- The piece closes the top of the box at one end of a saw's bridge, where the bridge rests on its rail. A drive unit is lowered through it.
- Datum: outer face of the bridge's end wall, middle of its 600 mm depth.
- An outer wall 25 mm thick supports it from below; that wall's outer face is 300 mm out.
- The drive's base plate must pass. It occupies 8 to 148 mm out, and 45 to 255 mm to one side of the middle.
- Posts 20 mm square stand on it at the two outer corners.
- The clips of two bellows screw on at the front and rear edges, 140 mm out.
- The rail's reaction can push the outer wall inward with up to 19 kN, spread along its length.
- Splash water; 50 a year.

A closed lid would be stiffest, but the drive has to go in and out from above. The piece is therefore a three-sided frame, open towards the end wall, to which its two legs are welded.

The legs are 30 mm wide, leaving 15 mm beside the drive's plate and a footing for the posts. The outer bar is 40 mm wide. Taken as a free beam over 540 mm, it bends with 19 kN x 540/8 = 1.3 kN m, or about 190 MPa in 25 mm plate. The wall welded beneath it helps, and S355 allows for the rest. Inner corners have a 20 mm radius, because the stress turns there.

Laser cutting gives the outline in one pass. One M8 thread, 14 mm deep, is tapped into each leg's edge for a bellows clip. The part is symmetrical, so it serves both ends of the bridge. It is painted after welding.

The model, in CadQuery:

```python
"""Saddle top. The outer face of the end wall is at x = 2260, and the middle of its depth at y = 0; z counts up from the floor, and the plate lies from 2200 to 2225."""

import cadquery as cq

SPAN = 2240
BRIDGE_ENDS = (700, 1300)
END_PLATE = 20
BRIDGE_DEPTH = BRIDGE_ENDS[1] - BRIDGE_ENDS[0]
SADDLE_OUT = 2560
SADDLE_PLATE = 25
HOUSING_Z = 2225
BELLOWS_CLIP = (8, 14)
PITCH = {3: 0.5, 5: 0.8, 6: 1, 8: 1.25, 10: 1.5, 12: 1.75, 16: 2, 20: 2.5, 24: 3}


def blind_thread(point, d, depth):
    """Tapped to its depth along -y, with the drill's run-on and point."""
    core = (d - PITCH[d]) / 2
    run_on = depth + 3 * PITCH[d]
    return (
        cq.Workplane("XY", origin=point)
        .polyline([(0, 0), (d / 2, 0), (d / 2, -depth), (core, -depth), (core, -run_on), (0, -run_on - core * 0.6)])
        .close()
        .revolve(360, (0, 0), (0, 1))
    )


x, y = SPAN + END_PLATE, BRIDGE_DEPTH / 2
top = (
    cq.Workplane("XY", origin=(0, 0, HOUSING_Z - SADDLE_PLATE))
    .moveTo(x, -y)
    .lineTo(SADDLE_OUT, -y)
    .lineTo(SADDLE_OUT, y)
    .lineTo(x, y)
    .lineTo(x, y - 30)
    .lineTo(SADDLE_OUT - 40 - 20, y - 30)
    .tangentArcPoint((SADDLE_OUT - 40, y - 30 - 20), relative=False)
    .lineTo(SADDLE_OUT - 40, 30 - y + 20)
    .tangentArcPoint((SADDLE_OUT - 40 - 20, 30 - y), relative=False)
    .lineTo(x, 30 - y)
    .close()
    .extrude(SADDLE_PLATE)
)

# for the clip that holds a drawn-out Y bellows
clip_hole = blind_thread(((SPAN + SADDLE_OUT) / 2, y, HOUSING_Z - SADDLE_PLATE / 2), *BELLOWS_CLIP)
top = top.cut(clip_hole).cut(clip_hole.mirror("XZ"))

result = top
```
